This is the large wheel of the first gear stage that rolls a robot's forearm. Play here ends up at the tool, and we can't grind teeth.

It meshes with a hardened pinion of 13 teeth, module 1, profile shift +0.4, at a centre distance of 55.5 mm; the wheel needs 98 teeth. It sits on a layshaft seat 14.03 mm in diameter and 17 long, which ends at a shoulder of 15 mm. A 5 × 5 × 12 key is centred in that seat.

Measured back from the shoulder, the pinion's teeth reach to 9 mm. Another gear, 88.5 mm across, turns on an axis 70 mm from the layshaft, and its near face is 11 mm back. The chamber is 106 mm across round the layshaft.

Peak torque on the shaft is 20 N m, at up to 420 rpm, with reversals and splash oil. Yearly need: 200.

The neighbouring gear overlaps this wheel's tip circle, so the teeth have to pass in front of it. They form a disc only 9 mm thick against the shaft's shoulder, which leaves 2 mm to that gear. An 8 mm hub, 28 across, runs back beside it and gives the wheel its full 17 mm on the shaft.

A profile shift of −0.4 balances the pinion's +0.4 and keeps the 55.5 mm centres. The tip circle is 99.2 mm, 3.4 mm clear of the chamber. At peak the teeth carry 20 / 0.049 = 410 N.

Carburising and quenching the whole disc could warp it, and no grinding would correct the teeth. It is therefore turned from tempered 42CrMo4, broached, hobbed, and induction-hardened at the teeth only. The 14 mm bore is ground last, with the wheel held on its pitch circle, so that the teeth run true. They are thinned by just 0.04 mm to limit play.

CAD program (CadQuery, mm):

```python
"""Lay wheel. Z runs forward from the hub's rear end; the layshaft's shoulder, from which the brief measures back, is at z = 17."""

import math
import cadquery as cq


def polar(r, angle):
    return r * math.cos(math.radians(angle)), r * math.sin(math.radians(angle))


MEDIUM = 0.04
START, END = 8, 17
HUB = 28
BORE = 14
CHAMFER = 0.3


def flank(module, teeth, shift, backlash):
    """(radius, half the tooth's angle) at the foot, middle and tip of an involute flank."""
    pressure, pitch_r = math.radians(20), module * teeth / 2
    base, root, top = pitch_r * math.cos(pressure), pitch_r - module * (1.25 - shift), pitch_r + module * (1 + shift)
    half = (math.pi * module / 2 + 2 * shift * module * math.tan(pressure) - backlash) / (2 * pitch_r) + math.tan(pressure) - pressure
    radii = [root + (top - root) * share for share in (0, 0.38, 1)]
    return [(r, math.degrees(half - math.tan(math.acos(base / r)) + math.acos(base / r))) for r in radii]


def toothed_disc(module, teeth, shift, start, end, thinning):
    """The gear's disc with its teeth; a tooth lies on +X."""
    side = flank(module, teeth, shift, thinning)
    step = 360 / teeth
    profile = cq.Workplane("XY", origin=(0, 0, start))
    for k in range(teeth):
        up = [polar(r, k * step - a) for r, a in side]
        down = [polar(r, k * step + a) for r, a in side[::-1]]
        profile = profile.lineTo(*up[0]) if k else profile.moveTo(*up[0])
        profile = profile.threePointArc(up[1], up[2]).lineTo(*down[0]).threePointArc(down[1], down[2])
    return profile.close().extrude(end - start)


def key_size(shaft):
    """DIN 6885: width, height, depth in the shaft."""
    return (8, 7, 4) if shaft > 22 else (5, 5, 3)


def hub_keyway(bore, length):
    width, height, sunk = key_size(bore)
    return cq.Workplane("XY").box(bore / 2 + height - sunk + 0.3, width, length, centered=(False, True, False))


hub = cq.Workplane("XY").circle(HUB / 2).extrude(START).faces("<Z").edges().chamfer(CHAMFER)

result = (
    toothed_disc(1, 98, -0.4, START, END, MEDIUM)
    .union(hub)
    .cut(cq.Workplane("XY").circle(BORE / 2).extrude(END))
    # both ends of the bore
    .edges(cq.selectors.RadiusNthSelector(0))
    .chamfer(CHAMFER)
    .cut(hub_keyway(BORE, END))
)
```
